A robot's wrist swings between two cheeks: a reducer carries and locates it on one side, and this part supports it on the other. The datum is a flat seat in the cheek, in a Ø57 pocket, with a Ø42.2 bore through the 7 mm wall and four M3 threads on Ø49. A 40 × 52 × 7 mm ball bearing, pressed into the aluminium wrist, lies 8.5 to 15.5 mm beyond the seat. Its outer ring rests at the far end on a ledge in the wrist, with a Ø48 bore. When the wrist warms up, it may let go of the bearing's outer ring. Two cables, with their plugs, pass through the middle to the wrist's motor. The load is about 100 N across the axis, with swings of 135° each way. The line needs 300 a year.

The cables want the widest possible hole and the bearing fixes the outside, so this is a short tube with a flange, turned from C45 and ground on the journal. The bore is Ø32. That leaves a 4 mm wall, which is ample: 100 N at 12 mm from the seat bends the tube with less than 1 MPa.

The reducer already fixes the wrist sideways. A second fixed bearing would fight it as the parts warm, so the journal is Ø39.99 and the inner ring can slide. Behind it a Ø42 shoulder stands 0.3 mm from the ring. If the warm wrist loosens its grip, the bearing can move no further than that.

The shoulder has 0.1 mm all round in the cheek's bore, and the flange holes are Ø3.4 for M3. The pivot can therefore settle in line with the reducer before its screws are tightened. The flange is Ø56 and 3 mm thick.

The model, in build123d:

```python
"""Wrist pivot."""

from build123d import *

CLEAR = {2.5: 2.9, 3: 3.4, 4: 4.5, 5: 5.5, 6: 6.6, 8: 9}
LEAD_IN = 0.5
BEARING_FIT = 0.01
PIVOT_BEARING = (40, 52, 7)
CHEEK_FLOOR = 46
PIVOT_FLANGE, PIVOT_BORE, PIVOT_SCREWS = (56, 3), 32, (24.5, 4, 45)
PIVOT_SHOULDER, PIVOT_END_PLAY = 42, 0.3  # the shoulder keeps the bearing in the warm wrist
WRIST_BOSS_END = 37.5
UNDER = (Align.CENTER, Align.CENTER, Align.MAX)


def up(z):
    return Pos(0, 0, z)


def circle_of(r, n, phase=0):
    return [Rot(0, 0, phase + 360 * k / n) * Pos(r, 0, 0) for k in range(n)]


def at(face, pattern):
    return [face * spot for spot in pattern]


def holes(places, d, depth):
    with Locations(*places):
        Cylinder(d / 2, depth, align=UNDER, mode=Mode.SUBTRACT)


def half_section(points):
    """The section of a round piece: (r, z), with a chamfer as a third figure, or a radius if that is negative."""
    with BuildSketch(Plane.XZ) as section:
        Polygon(*[p[:2] for p in points], align=None)
        for r, z, size in (p for p in points if len(p) == 3):
            corner = section.vertices().sort_by_distance((r, z, 0))[0]
            chamfer(corner, size) if size > 0 else fillet(corner, -size)
    return section.sketch


PIVOT_END, PIVOT_R = WRIST_BOSS_END - PIVOT_BEARING[2] - CHEEK_FLOOR, (PIVOT_BEARING[0] - BEARING_FIT) / 2  # the inner ring floats along it
PIVOT_STEP = PIVOT_END + PIVOT_BEARING[2] + PIVOT_END_PLAY
PIVOT_PROFILE = [(PIVOT_BORE / 2, PIVOT_END, 1), (PIVOT_R, PIVOT_END, LEAD_IN), (PIVOT_R, PIVOT_STEP), (PIVOT_SHOULDER / 2, PIVOT_STEP), (PIVOT_SHOULDER / 2, 0),
                 (PIVOT_FLANGE[0] / 2, 0, 0.3), (PIVOT_FLANGE[0] / 2, PIVOT_FLANGE[1], 0.3), (PIVOT_BORE / 2, PIVOT_FLANGE[1], 1)]

with BuildPart() as pivot:
    revolve(half_section(PIVOT_PROFILE), Axis.Z)
    holes(at(up(PIVOT_FLANGE[1]), circle_of(*PIVOT_SCREWS)), CLEAR[3], PIVOT_FLANGE[1])

result = pivot.part
```
